A folded bracket of 4 mm sheet carries the navigation laser and an obstacle laser of a driverless truck, with their housing about 5 kg centred 190 mm out from its upright riser. It needs a stiffener at each end, so that the laser's plane doesn't nod when the truck brakes. From the riser's inner face, the bracket's foot runs 42 mm inward on a beam, and its shelf runs 120 mm outward, with its underside 56 mm above the beam. The riser and foot are 242 mm wide, and the shelf reaches past them at both ends. The truck runs indoors, and the yearly need is 200.

The weak place is the riser, a 4 mm sheet bent by 5 kg x 9.81 x 0.19 m = 9.3 N m. Its second moment is 242 x 4³ / 12 = 1,290 mm⁴. Alone it would tilt the laser by nearly 0.1 degree at rest, and by more at each bump.

A flat web at each end ties shelf, riser and foot together. Where it crosses the riser it is 56 mm deep. Two of them at 4 mm have 2 x 4 x 56³ / 12 = 117,000 mm⁴, some 90 times the sheet's.

They are laser-cut from S235 in the bracket's own thickness, which suits the welds. Each lies against the ends of the riser and foot, under the shelf. It tapers to 16 mm near the shelf's outer end, 110 mm out. The load is centred beyond that, so 5 kg x 9.81 x 0.08 m = 3.9 N m is still left there, but it stresses the two webs by only 12 N/mm². At the end of the foot, where the bending has faded, 8 mm is left.

CAD program (CadQuery, mm):

```python
"""Plinth gusset."""

import cadquery as cq
from cadquery.selectors import NearestToPointSelector

MAST_Y = -95
OUTER_DEEP = 130
MAST_BACK = MAST_Y - OUTER_DEEP / 2
HEAD_TIE_Z = 1690
HEAD_TIE_H = 100
TIE_DEEP = 50
HEAD_TOP = HEAD_TIE_Z + HEAD_TIE_H / 2
CARRIER_T = 4
CARRIER_Y = MAST_BACK - TIE_DEEP - CARRIER_T
PLINTH_T = 4
PLINTH_TOP = 1800
PLINTH_FRONT = -338
PLINTH_FOOT = 38


def corner(x, y):
    """Selects the upright edge at a corner of the gusset."""
    return NearestToPointSelector((x, y, PLINTH_T / 2))


def make_plinth_gusset():
    """Ties the bracket's shelf to its riser and its foot. x runs inward and y up; the riser's inner face lies at x = -210 and the beam's top at y = 1740."""
    under, nose, heel = PLINTH_TOP - PLINTH_T, PLINTH_FRONT + 18, CARRIER_Y + 2 * PLINTH_T
    return (
        cq.Workplane("XY")
        .polyline([
            (nose, under),
            (heel, under),
            (heel + PLINTH_FOOT, HEAD_TOP + 8),
            (heel + PLINTH_FOOT, HEAD_TOP),
            (heel - 24, HEAD_TOP),
            (nose, under - 16),
        ])
        .close()
        .extrude(PLINTH_T)
        .edges(corner(heel, under) + corner(heel + PLINTH_FOOT, HEAD_TOP + 8) + corner(nose, under - 16))
        .fillet(4)
        .edges(corner(heel - 24, HEAD_TOP))
        .fillet(10)
    )


result = make_plinth_gusset()
```
